In the head of a dispenser ten solenoids travel 130 mm up and down, each on a flat lead 3 mm wide and 0.3 mm thick that rolls beside it. A tray above them holds the leads' fixed ends, so that no pull reaches the plugs.

Datum: the head's middle, and the tops of two sheet-metal brackets on which the tray lies.

- Brackets: M3 threads at (±96, 0); their flat tops reach from x ±90 to ±102.
- The rear row's leads come up at y 8, x −88/−52/−16/20/56. The front row's are the same, turned half round.
- Ten round sensor leads, 1.8 mm, also cross the tray and need tying.
- Switch flags rise past the tray beyond y ±17, and motors stand beyond ±30. The solenoids stop 25 below.
- Leads must come out with their plugs on, and must not chafe.

100 a year.

The leads decide the material: a sheet-metal edge would chafe through a lead only 0.3 mm thick, so the tray is 3 mm acetal. Cut by laser, every slot costs only cutting time.

Each flat lead is woven through two slots, 7 × 2 mm, with a 2.5 mm bar between them. The two turns grip it, and movement below doesn't reach the plug. A slit 2 mm wide joins both slots to the tray's edge. The lead goes through it on edge, so its plug never has to pass a hole. The slit lies at one end of the slots, 1 mm beside the lead, which therefore doesn't slip out by itself.

The outermost lead of each row, at x −88 and 88, comes up only 0.5 mm from the bracket's sheet-metal edge at x ±90, and its slots reach 0.5 mm over the bracket, so on a straight edge it would chafe. The brackets' designer is therefore asked for a notch 2 mm deep in that edge of the flat tops, from y 5 to 18 at x −90 and from y −5 to −18 at x 90; the lead then stays at least 1.5 mm clear of the metal beside it. As drawn, the brackets lack the notch and these two leads can still chafe, so the tray isn't made until the brackets have it.

Ten more slots, 7 × 2.5 mm, take cable ties for the sensor leads. The tray is 202 × 32 mm: it ends on the brackets' flat tops, and the flags pass it with 1 mm to spare. Two screws hold it, because it comes off whenever a drive is exchanged.

CAD program (build123d, mm):

```python
"""Cable tray. Of plastic, so that it doesn't chafe the leads. A slit opens each pair of slots to the edge, so that a lead goes in and out with its plug on."""

from build123d import *

SIDES = (-1, 1)
CLEAR = {2: 2.4, 2.5: 2.9, 3: 3.4, 4: 4.5, 5: 5.5, 6: 6.6, 8: 9}
WELL = 9  # ANSI/SLAS 4 well pitch
CHANNEL_PITCH = 4 * WELL
ROW = [k * CHANNEL_PITCH for k in range(-2, 3)]
SOLENOID_LEAD = (-16, 10, 33)
CARD_X = 104
TRAY_W, TRAY_T, TRAY_SCREW, TRAY_FLEX = 32, 3, CARD_X - 8, (8, 12.5)  # each solenoid's flat lead is woven through two slots at these y
FLEX_SLOT, FLEX_REACH = 2, (-2.5, 4.5)  # the slots' width, and their ends from the lead's middle


def span(u0, u1, v0, v1, r=0, mode=Mode.ADD):
    """A rectangle in the current sketch, by its edges."""
    with Locations(((u0 + u1) / 2, (v0 + v1) / 2)):
        if r:
            RectangleRounded(abs(u1 - u0), abs(v1 - v0), r, mode=mode)
        else:
            Rectangle(abs(u1 - u0), abs(v1 - v0), mode=mode)


shut, mouth = FLEX_REACH
with BuildPart() as tray:
    with BuildSketch():
        RectangleRounded(2 * CARD_X - 6, TRAY_W, 3)
        with Locations(*[(s * TRAY_SCREW, 0) for s in SIDES]):
            Circle(CLEAR[3] / 2, mode=Mode.SUBTRACT)
        with GridLocations(CHANNEL_PITCH, TRAY_W - 8, 5, 2):  # for cable ties
            SlotOverall(7, 2.5, mode=Mode.SUBTRACT)
        with Locations(*[Rot(Z=turn) * Pos(x + SOLENOID_LEAD[0], 0) for turn in (0, 180) for x in ROW]):
            for y in TRAY_FLEX:
                span(shut, mouth, y - FLEX_SLOT / 2, y + FLEX_SLOT / 2, 0.8, Mode.SUBTRACT)
            span(mouth - FLEX_SLOT, mouth, TRAY_FLEX[0], TRAY_W, mode=Mode.SUBTRACT)
    extrude(amount=TRAY_T)

result = tray.part
```
